A pipe arm's main forearm link is a box 230 mm deep, and this part is its rear wall. Measured along the link from the elbow pin, the side plates' inner faces stand 310.9 mm apart up to 1,528 mm, then converge to 132.9 mm at 1,728 mm; two inner cheeks end at 850 mm and must be welded to this wall, a pin boss begins at 1,843 mm, and the rear has to stay open up to 650 mm for a cylinder that swings in. Bending is estimated at 50 kN·m at 320 mm and fades to nothing at 1,900 mm; the link works offshore, and 12 are built a year.

The wall turns an open trough into a box, so it should start beyond the cylinder's opening and overlap the cheeks. It begins at 750 mm, which gives them 100 mm of weld, and ends at 1,790 mm, short of the boss. Its outline follows the cranked sides with 0.1 mm of fit-up gap on each, and its corners are rounded to match their bends.

A 540 x 190 mm window from 870 mm on saves about 7 kg and lets paint into the box. It leaves a 60 mm strip on each side. There the bending is about 33 kN·m; with a similar wall in front and sides of the same 9.53 mm plate, the box sees some 80 MPa. S355, laser-cut flat and welded in, is ample.

CAD program (build123d, mm):

```python
"""Main back."""

import math
from build123d import *

T10 = 9.53
GAP = 0.1  # fit-up gap of a weld, at each side plate
BEND_R = 25
FORE_OUT = 165
FORE_TIP = 76
FORE_CRANK = (1530, 1730)
MAIN_FACE = (400, 1790)
MAIN_BACK = 750


def heading(a, b):
    return math.degrees(math.atan2(b[1] - a[1], b[0] - a[0]))


def under(thickness):
    """The sketch plane of a plate that lies evenly about z = 0."""
    return Plane.XY.offset(-thickness / 2)


def outline(*corners):
    """A polygon; a third number rounds that corner."""
    with BuildSketch() as sketch:
        Polygon(*(corner[:2] for corner in corners), align=None)
        for u, v, radius in (corner for corner in corners if len(corner) == 3):
            fillet(sketch.vertices().sort_by_distance((u, v, 0))[0], radius)
    return sketch.sketch


def span(u0, u1, v0, v1, *radius):
    return outline(*((u, v, *radius) for u, v in ((u0, v0), (u1, v0), (u1, v1), (u0, v1))))


def balanced(*corners):
    """An outline of which the half on the side of +v is given."""
    return outline(*corners, *((u, -v, *rest) for u, v, *rest in corners[::-1] if v))


def opening(sketch):
    add(sketch, mode=Mode.SUBTRACT)


CRANK_DEPTH = FORE_OUT - FORE_TIP
CRANK_ANGLE = heading((FORE_CRANK[0], 0), (FORE_CRANK[1], CRANK_DEPTH))
CRANK_SHIFT = T10 * math.tan(math.radians(CRANK_ANGLE / 2))


def face_outline(start, end):
    """A plate that closes a forearm link between its cranked sides."""
    wide, narrow = FORE_OUT - T10 - GAP, FORE_TIP - T10 - GAP
    return balanced((start, wide), (FORE_CRANK[0] - CRANK_SHIFT, wide, BEND_R), (FORE_CRANK[1] - CRANK_SHIFT, narrow, BEND_R + T10), (end, narrow))


with BuildPart() as back:
    with BuildSketch(under(T10)):
        add(face_outline(MAIN_BACK, MAIN_FACE[1]))
        opening(span(MAIN_BACK + 120, FORE_CRANK[0] - 120, -95, 95, 80))
    extrude(amount=T10)

result = back.part
```
